The rear of each cylinder in a pneumatic drive is open for assembly and needs a removable, airtight closure. Depths are measured inward from the circlip's inner face.

- Circlip: DIN 472, 11 × 1, in a groove 11.4 mm in diameter.
- From the groove floor the bore narrows by a 15° ramp to 10.6 mm at 1.5 mm depth, then runs straight.
- Seal: O-ring 8 × 1.5 mm.
- Air openings begin at 4.9 mm depth and must stay free.
- Pressure 8 bar from inside; the part must also not slide inward when the chamber is vented.
- Quantity: 6,000 a year.

Pressure pushes outward with 0.8 × 88 = 70 N, which the circlip holds easily, so no thread is needed. A plain turned plug does the job, in free-cutting stainless 303.

The body is 10.54 mm, 0.06 mm under the bore. Its O-ring groove is 8.2 mm in diameter and 2 mm wide. That leaves 1.2 mm for the 1.5 mm cord, a squeeze of one fifth. Toward the circlip the plug widens by a 15° cone to 10.94 mm. The play of 0.03 mm a side lets the plug slip 0.03 / tan 15° = 0.11 mm inward; then the cone rests on the bore's own ramp and holds it. At 4.7 mm long it reaches at most 4.81 mm deep and stops short of the air openings. The edges are broken by 0.15 mm.

The model, in build123d:

```python
"""Bore plug. The inner face stands on z = 0."""

from math import radians, tan
from build123d import *

EASED_D = 10.6
RAMP_ANGLE = 15
MOUTH_D = 11
CLIP_GROOVE_D = 11.4
RAMP_SLOPE = tan(radians(RAMP_ANGLE))
PLUG_RAMP = (CLIP_GROOVE_D - EASED_D) / 2 / RAMP_SLOPE
O_GROOVE_D = 8.2
O_GROOVE_W = 2
PLUG_PLAY, PLUG_LEN, PLUG_LAND, PLUG_EDGE = 0.06, 4.7, 0.9, 0.15
PLUG_D = EASED_D - PLUG_PLAY
PLUG_HEAD_D = MOUTH_D - PLUG_PLAY
PLUG_CONE = (PLUG_LEN - PLUG_RAMP, PLUG_LEN - PLUG_RAMP + (PLUG_HEAD_D - PLUG_D) / 2 / RAMP_SLOPE)  # it stops on the ramp


def turned(points, plane=Plane.XY):
    """A solid of revolution about the plane's normal, from (radius, height) corners."""
    with BuildPart(mode=Mode.PRIVATE) as solid:
        with BuildSketch(Plane.XZ):
            with BuildLine():
                Polyline(*points, close=True)
            make_face()
        revolve(axis=Axis.Z)
    return plane * solid.part


r, head, groove, lead = PLUG_D / 2, PLUG_HEAD_D / 2, O_GROOVE_D / 2, PLUG_EDGE
with BuildPart() as plug:
    add(turned([
        (0, 0), (r - lead, 0), (r, lead), (r, PLUG_LAND), (groove, PLUG_LAND), (groove, PLUG_LAND + O_GROOVE_W),
        (r, PLUG_LAND + O_GROOVE_W), (r, PLUG_CONE[0]), (head, PLUG_CONE[1]), (head, PLUG_LEN - lead), (head - lead, PLUG_LEN), (0, PLUG_LEN),
    ]))

result = plug.part
```
